This arm joins a mower's left rear wheel to its chassis and houses the steering drive. Datum: the swing pin's axis, running fore and aft, 112 mm above the ground.

- Pin 10 mm, in a fork 46.9 mm wide; swing 7° down, 6° up.
- Kingpin bearing 40 × 17.5: vertical axis 140.5 outboard, lower face 109.5 up.
- Spring, 22 across: level, 48 up, pressing outboard on the arm 4 inboard of the pin. A rubber buffer with an M4 stud sits on the arm inside it.
- Sensor magnet 6 × 3: 21 down, facing inboard.
- Gear motor: shaft 36 inboard of the kingpin, mounting face 142 up, three M4 screws.
- Cover joint: 146 up. Inside also go an encoder reader and a 12 mm side camera; one M12 cable gland. Under the floor, a clip for the wheel's lead on an M4 screw, 53 inboard and 60 astern of the kingpin.

The steered wheel and mudguard sweep 116 mm round the kingpin at 31 up, 100 at 78 and 75 at 107.

Loads at the tyre: 410 N upward, 150 N fore and aft. Hosed down. 3,000 a year.

The arm must rise beside the turning wheel, then reach over it. The 150 N pull acts at the ground, some 230 mm below that reach, and twists it with about 35 N·m. An open channel is weak in twist: left plain, the reach, 14 mm deep, would carry nearly 80 MPa of shear. So it has two crosses of 4.5 mm ribs inside, 21 to 85 mm outboard of the pin. The upright below them stands about 130 mm inboard of the pull, which twists it with some 20 N·m. It is a plain channel, 44 mm wide with 5.4 mm side walls and a 4.7 mm back. Where it is shallowest, J is about 3,200 mm⁴ and the shear 20,000 × 5.4 / 3,200 = 34 MPa, against some 90 at A380's yield. Two more ribs cross the pod's floor to the bearing boss.

One A380 die casting makes neck and pod together. The neck's pockets open downward and the pod upward, so both draw vertically. The pod has a 3 mm floor and 2.6 mm walls, with posts for motor, encoder and cover.

The kingpin bearing enters from below and meets a shoulder, which takes the wheel's upward load. Its seat is bored to 39.98 mm. The pivot is bored to 12 for two plain bushes. The holes for magnet, gland, camera, encoder reader, lead clip and spring buffer are drilled.

The part in FreeCAD (millimetres):

```python
"""Left rear arm, in the mower's frame: x to its left from the middle, y astern, z up from the ground. The swing pin lies at x 135, z 112."""

import math
import FreeCAD as App
import Part
from FreeCAD import Vector


def slope(length, degrees):
    return abs(length) * math.tan(math.radians(degrees))


def both(half):
    """A whole outline from its +x half."""
    return [*half, *[(-p[0], *p[1:]) for p in half[::-1] if p[0]]]


def oblong(u0, u1, v0, v1, r=0):
    return [(u0, v0, r), (u1, v0, r), (u1, v1, r), (u0, v1, r)]


REAR_Y = 290  # rear axle and kingpins
HALF_TRACK = 275.5
PIVOT_X, PIVOT_Z = 135, 112  # swing arms' pins
DRAFT, SHUT_OFF = 1.5, 4  # lean of a moulded wall, and of an edge where the halves of a mould shut on each other
LEAD_IN = 0.5  # chamfer at the mouth of a fit
ARM_HALF = 22.2  # over the pivot's faces
SPRING_UP, SEAT_X, TAIL_MAGNET = 48, -4, -21  # spring's axis and seat on an arm; the lift sensor's magnet
NECK_BACK = [(-11.7, -28), (-11, 10, 6), (-4.6, 24, 6), (SEAT_X + 0.3, 64, 20), (11, 103, 30), (35, 127, 20), (86, 128)]  # rear arm
NECK_BELLY = [(86, 114.5), (47, 112, 30), (31, 88, 30), (18, 38, 30), (13, -6, 12), (3, -28)]
NECK_WALL, NECK_ROOT = 5.5, 21.5  # half the width of its buttress on the pod
ARM_RIB, ARM_RIB_TOP = 4.5, 240  # a rear arm's ribs: width at the root, and top
NECK_GRID, NECK_GRID_X = (16, 17.5), 220  # two crosses of ribs in the neck take the twist of the wheel's pull: the pitch of their joints, and the first
NECK_POCKETS = [[(0.25, -0.75), (0.25, 0.75), (1, 0)], [(1, 0), (2, 1), (3, 0), (2, -1)], [(3, 0), (4, 1), (8, 1), (8, -1), (4, -1)],
                *[[(i, j), (i + 1, 0), (i + 2, j)] for i in (0, 2) for j in (-1, 1)]]  # between the ribs, in pitches
POD_Z = 225
POD_SEAM = 258
POD_FOOT = [(216.4, 243, 8), (291, 241, 10), (305, 258, 10), (305, 327, 20), (277, 397.3, 14), (216.4, 397.3, 8)]
POD_WAIST = [(216, 238, 8), (297, 235, 10), (317.5, 256, 10), (317.5, 330, 20), (283, 398, 14), (216, 398, 8)]
POD_WALL = 2.6
BUTTRESS = [(REAR_Y + y, z) for y, z in both([(NECK_ROOT, POD_Z), (NECK_ROOT + slope(POD_SEAM - POD_Z, SHUT_OFF), POD_SEAM)])]  # seen from the side
POD_SCREWS, POD_POST = [(240, 257), (273, 352)], 272
POD_WELL = 11.8  # mouth of a screw's well; it narrows to 8.7 at the head
POD_GLAND, LEAD_CLIP, CLIP_POST = (216.2, 372, 243), (222.5, 350), 237  # the cables' only way into the pod; the clip for the wheel's lead, and its post
SIDE_EYE, SIDE_WAY = (304.3, 246.8, 247), (0.69, -0.67, -0.27)  # side camera, and where it looks
PINION_TEETH, GEAR_TEETH = 18, 54  # steering, module 1
WORM_AT, WORM_Z = (HALF_TRACK - (PINION_TEETH + GEAR_TEETH) / 2, REAR_Y), 254
WORM_SCREWS = [(WORM_AT[0] + x, REAR_Y + y) for x, y in ((-15, -13), (-15, 35), (15, 35))]
POD_RIB = [(217, POD_Z + 1), (266, POD_Z + 1), (266, ARM_RIB_TOP), (250, ARM_RIB_TOP, 30), (217, WORM_Z - 1)]  # one each side of the pinion carries the neck on to the bearing
KING_Z, READER_AT, READER_Z = 221.5, (HALF_TRACK, REAR_Y + 35), 252  # kingpin's bearing; encoder's post
KING_SEAT, KING_BOSS = (39.98, 17.5), 48  # N7 for a 3203 bearing
SOCKET_HOLE = 12.3


def spot(u, v, w, along):
    """The point u, v of a section that lies at w on the axis `along`."""
    return Vector(*{"z": (u, v, w), "y": (u, w, v), "x": (w, u, v)}[along])


def bar(a, b, width):
    """The outline of a rib from a to b."""
    across = Vector(b[0] - a[0], b[1] - a[1], 0).normalize().cross(Vector(0, 0, width / 2))
    return [(p[0] + side * across.x, p[1] + side * across.y) for p, side in ((a, 1), (b, 1), (b, -1), (a, -1))]


def outline(points, at=0, by=0, along="z"):
    """A wire through corners (u, v, radius), moved inward by `by`."""
    flat = [Vector(p[0], p[1], 0) for p in points]
    hand = math.copysign(1, sum(a.cross(b).z for a, b in zip(flat, flat[1:] + flat[:1])))
    corners = []
    for k, p in enumerate(flat):
        a, b = (p - flat[k - 1]).normalize(), (flat[(k + 1) % len(flat)] - p).normalize()
        p = p + Vector(0, 0, hand).cross(a + b) * (by / (1 + a.dot(b)))
        turn = math.atan2(a.cross(b).z, a.dot(b))
        r = points[k][2] if len(points[k]) > 2 else 0
        r = r and max(r - by * math.copysign(1, turn * hand), 0.3)
        leg, sag = r * math.tan(abs(turn) / 2), r / math.cos(turn / 2) - r
        corners.append([spot(q.x, q.y, at, along) for q in ((p - a * leg, p + (b - a).normalize() * sag, p + b * leg) if r else (p,))])
    edges = []
    for here, there in zip(corners, corners[1:] + corners[:1]):
        if len(here) > 1:
            edges.append(Part.Arc(*here).toShape())
        edges.append(Part.LineSegment(here[-1], there[0]).toShape())
    return Part.Wire(edges)


def pad(points, start, end, by=0, lean=0, along="z", to=None):
    """Feature: an outline drawn from start to end, its sides leaning in by `lean` degrees, or running to the outline `to`."""
    sketch = outline(points, start, by, along)
    if lean or to:
        return Part.makeLoft([sketch, outline(to or points, end, by + slope(end - start, lean), along)], True, True)
    return Part.Face(sketch).extrude(spot(0, 0, end - start, along))


def pegs(places, d, start, end, lean=0, along="z"):
    """Feature: round bosses, d across at start."""
    way, tall = spot(0, 0, end - start, along), abs(end - start)
    solids = []
    for u, v in places:
        p = spot(u, v, start, along)
        if lean:
            cone = Part.makeCone(d / 2, d / 2 - slope(tall, lean), tall, p, way)
            solids.append(cone.rotated(p, way, 180))  # seam on the side of the pod's inner wall
        else:
            solids.append(Part.makeCylinder(d / 2, tall, p, way))
    return solids


def lead_in(places, d, mouth, way, along="z"):
    """Feature: the chamfer of a bore that runs the `way` (1 or -1) from its mouth."""
    return pegs(places, d + 4 * LEAD_IN, mouth - way * LEAD_IN, mouth + 2 * way * LEAD_IN, 45, along)


def from_pivot(points):
    return [(p[0] + PIVOT_X, p[1] + PIVOT_Z, *p[2:]) for p in points]


def rear_arm_body(by):
    """The neck, open to the wheel, `by` inside its outer faces."""
    neck = pad(from_pivot([*NECK_BACK, (86, -45), (-12, -45)]), REAR_Y - 30, REAR_Y + 30, by * 0.85, along="y")
    return neck.common(pad(oblong(100, POD_FOOT[0][0] + 5, REAR_Y - ARM_HALF - 0.25, REAR_Y + ARM_HALF + 0.25), PIVOT_Z - 30, 245, by, 0.6))


def make_left_rear_arm():
    king, shoulder, tail = [(HALF_TRACK, REAR_Y)], KING_Z + KING_SEAT[1], PIVOT_X + NECK_BACK[0][0]
    arm = pad(from_pivot(NECK_BACK + NECK_BELLY), REAR_Y - 30, REAR_Y + 30, along="y")
    arm = arm.common(pad(oblong(100, 240, REAR_Y - ARM_HALF - 0.1, REAR_Y + ARM_HALF + 0.1), PIVOT_Z - 30, 245, lean=0.6))
    body = rear_arm_body(NECK_WALL)
    for pocket in NECK_POCKETS:
        corners = [(NECK_GRID_X - i * NECK_GRID[0], REAR_Y + j * NECK_GRID[1], ARM_RIB) for i, j in pocket]
        arm = arm.cut(pad(corners, ARM_RIB_TOP, PIVOT_Z - 30, ARM_RIB / 2, -0.6).common(body))

    # buttress at the neck's root
    buttress = pad(BUTTRESS, POD_WAIST[0][0] - 2, POD_WAIST[0][0] + 2, along="x")
    buttress = buttress.common(pad(oblong(POD_WAIST[0][0] - 1.4, POD_WAIST[0][0] + 5, REAR_Y - 30, REAR_Y + 30), POD_Z, POD_SEAM, lean=1))
    arm = arm.fuse(buttress)
    arm = arm.fuse(pad(POD_FOOT, POD_Z, POD_SEAM, to=POD_WAIST))
    hollow = pad(POD_FOOT, POD_Z, POD_SEAM, POD_WALL, to=POD_WAIST)
    arm = arm.cut(hollow.common(Part.makeBox(200, 250, 50, Vector(200, 200, POD_Z + 3))))

    arm = arm.fuse(pegs(king, KING_BOSS, POD_Z + 1, shoulder + 2, 2))
    arm = arm.fuse(pegs(king, KING_BOSS, POD_Z + 1, KING_Z + 0.5, 2))
    arm = arm.fuse(pegs(WORM_SCREWS, 15, POD_Z + 1, WORM_Z, 2))
    for x, y in WORM_SCREWS[:2]:  # tied to the wall
        arm = arm.fuse(pad(oblong(POD_FOOT[0][0] + 0.3, x, y - 6.6, y + 6.6), POD_Z + 1, WORM_Z - 0.5, lean=1.5))
    rib_side = pad(POD_RIB, REAR_Y - 30, REAR_Y + 30, along="y")
    for y in (REAR_Y - NECK_GRID[1], REAR_Y + NECK_GRID[1]):
        arm = arm.fuse(pad(bar((PIVOT_X, y), (HALF_TRACK, y), ARM_RIB), POD_Z, WORM_Z, lean=DRAFT).common(rib_side))
    arm = arm.fuse(pegs(POD_SCREWS, POD_WELL + 5.6, POD_Z + 1, POD_POST, 2))
    arm = arm.fuse(pegs([READER_AT], 8, POD_Z + 1, READER_Z, 2))
    arm = arm.fuse(pegs([LEAD_CLIP], 9, POD_Z + 1, CLIP_POST, 2))
    arm = arm.fuse(pad(bar((POD_FOOT[0][0] + 0.3, LEAD_CLIP[1]), LEAD_CLIP, 8), POD_Z + 1, CLIP_POST - 0.5, lean=1.5))  # tied to the wall

    arm = arm.cut(pegs(WORM_SCREWS, 9.4, POD_Z, WORM_Z - 5, 2))
    arm = arm.cut(pegs(POD_SCREWS, POD_WELL, POD_Z, POD_POST - 3, 2))
    arm = arm.cut(pegs(WORM_SCREWS, 4.8, WORM_Z - 5, WORM_Z, 3))
    arm = arm.cut(pegs(POD_SCREWS, 4.9, POD_POST - 3, POD_POST, 3))
    arm = arm.cut(pegs(king, 35, shoulder - 1, shoulder + 2, 3))
    arm = arm.cut(lead_in(king, KING_SEAT[0], KING_Z + 0.5, 1))
    arm = arm.cut(pegs(king, KING_SEAT[0], KING_Z, shoulder))
    arm = arm.cut(pegs([(PIVOT_X, PIVOT_Z)], 12, REAR_Y - 30, REAR_Y + 30, along="y"))
    for way in (1, -1):
        arm = arm.cut(lead_in([(PIVOT_X, PIVOT_Z)], 12, REAR_Y - way * ARM_HALF, way, "y"))
    arm = arm.cut(pegs([(REAR_Y, PIVOT_Z + TAIL_MAGNET)], 6.1, tail - 1, tail + 3.3, along="x"))
    arm = arm.cut(pegs([(REAR_Y, PIVOT_Z + TAIL_MAGNET)], 6.1, tail + 3.3, tail + 5, 59, "x"))  # the drill's point
    arm = arm.cut(pegs([POD_GLAND[1:]], SOCKET_HOLE, POD_GLAND[0] - 1, POD_GLAND[0] + POD_WALL + 1, along="x"))
    arm = arm.cut(pegs([LEAD_CLIP], 4, POD_Z, POD_Z + 8))
    arm = arm.cut(pegs([(REAR_Y, PIVOT_Z + SPRING_UP)], 4, PIVOT_X + SEAT_X - 2, PIVOT_X + 4, along="x"))
    arm = arm.cut(pegs([READER_AT], 3, READER_Z, READER_Z - 9))
    arm = arm.cut(Part.makeCylinder(6, 12, Vector(*SIDE_EYE) + Vector(*SIDE_WAY) * 4, Vector(*SIDE_WAY) * -1))
    return arm.removeSplitter()


result = make_left_rear_arm()
Part.show(result)
```
